Loose fibres from a robot pet's fur must not reach the servos in its neck. Design the cover that closes the gap between head and body.

Datum: x rearward along the body's axis.
- Head seat: radius 29 mm, x = 12 to 20, its centre 5 mm above the axis.
- Body seat: radius 29 mm, x = 48 to 56, on the axis.
- Each seat has a bead 0.8 mm high near the gap, at x = 18.6 and x = 49. A 3.6 mm cable tie goes round each seat.
- The head moves about a point on the axis at x = 22: 25° up and down, 40° of twist each way, both at once. Stops come 5° later.
- The servos have little torque to spare, so the cover must stay slack right to the stops.
- Fur outside leaves 35 mm of radius round the line joining the seats' centres.
- 10,000 are needed a year.

The worst pose decides the length. With both axes on their stops, the nod draws one side of the gap out to about 45 mm and the twist shifts it 23 mm sideways. The cloth must therefore span √(45² + 23²) = 50.5 mm, across a gap of 28 mm at rest.

Four folds, each 5 mm high, store that length: along the cloth it is about 51.6 mm from seat to seat. The reserve is only 1 mm, but higher folds would rub on the fur.

The material is a 0.5 mm knitted fabric tube, heat-set on a folded mandrel so that the folds return by themselves. Each fold has a 1.2 mm land at crest and trough instead of a sharp crease. The ends are plain cuffs formed over the seats' beads, and the ties sit behind those beads. As the head sits 5 mm higher than the body, the folds step down evenly from one end to the other.

CAD program (build123d, mm):

```python
"""Neck sleeve."""

import math
from build123d import *

def tan(angle): return math.tan(math.radians(angle))


AXIS_Z = 45  # the twist axis, which is the body's too
HEAD_X, HEAD_Z = -9, 50  # the middle of the head shell's dome
SEAT_R, SEAT_W, BEAD_W, BEAD_H = 29, 8, 1.6, 0.8  # where the neck sleeve is tied on, on both shells
BODY_SEAT_X = 48
HEAD_SEAT_X = 21
SLEEVE_T, SLEEVE_FOLD, SLEEVE_FOLDS, FOLD_LAND = 0.5, 5, 4, 1.2  # each fold is blunt at its crest and in its trough
SLEEVE_FROM, SLEEVE_TO = HEAD_X + HEAD_SEAT_X + 1, BODY_SEAT_X + SEAT_W - 0.5
OVER_BEAD, HEAD_END = SEAT_R + BEAD_H, HEAD_X + HEAD_SEAT_X + SEAT_W
FOLD_STEP = (BODY_SEAT_X - HEAD_END) / (2 * SLEEVE_FOLDS)
SLEEVE_RINGS = [(SLEEVE_FROM, SEAT_R), (HEAD_END - BEAD_W - 1.2, SEAT_R), (HEAD_END - BEAD_W - 0.2, OVER_BEAD), (HEAD_END, OVER_BEAD),  # x, radius inside
                *[(HEAD_END + FOLD_STEP * k + side * FOLD_LAND / 2, SEAT_R + SLEEVE_FOLD * (k % 2)) for k in range(1, 2 * SLEEVE_FOLDS) for side in (-1, 1)],
                (BODY_SEAT_X, OVER_BEAD), (BODY_SEAT_X + BEAD_W - 0.2, OVER_BEAD), (BODY_SEAT_X + BEAD_W + 0.8, SEAT_R), (SLEEVE_TO, SEAT_R)]


def sleeve_form(lift, past=0):
    rings = [(SLEEVE_FROM - past, SEAT_R), *SLEEVE_RINGS[1:-1], (SLEEVE_TO + past, SEAT_R)]
    drop = [(HEAD_END, HEAD_Z - AXIS_Z), (BODY_SEAT_X, 0)]
    slopes = [0, *(math.degrees(math.atan2(r1 - r0, x1 - x0)) for (x0, r0), (x1, r1) in zip(rings, rings[1:])), 0]
    with BuildPart() as form:
        for (x, radius), before, after in zip(rings, slopes, slopes[1:]):
            with BuildSketch(Plane.YZ.offset(x - lift * tan((before + after) / 2))):  # the knit keeps its thickness on the flanks
                with Locations((0, between(drop, min(max(x, HEAD_END), BODY_SEAT_X))[0])):
                    Circle(radius + lift)
        loft(ruled=True)
    return form.part


def between(table, at):
    """A row of the table, read between its lines."""
    a, b = next(((a, b) for a, b in zip(table, table[1:]) if at <= b[0]), table[-2:])
    return [u + (v - u) * (at - a[0]) / (b[0] - a[0]) for u, v in zip(a[1:], b[1:])]


with BuildPart() as sleeve:  # its folds give the slack for both axes
    add(sleeve_form(SLEEVE_T))
    add(sleeve_form(0, 1), mode=Mode.SUBTRACT)

result = sleeve.part
```
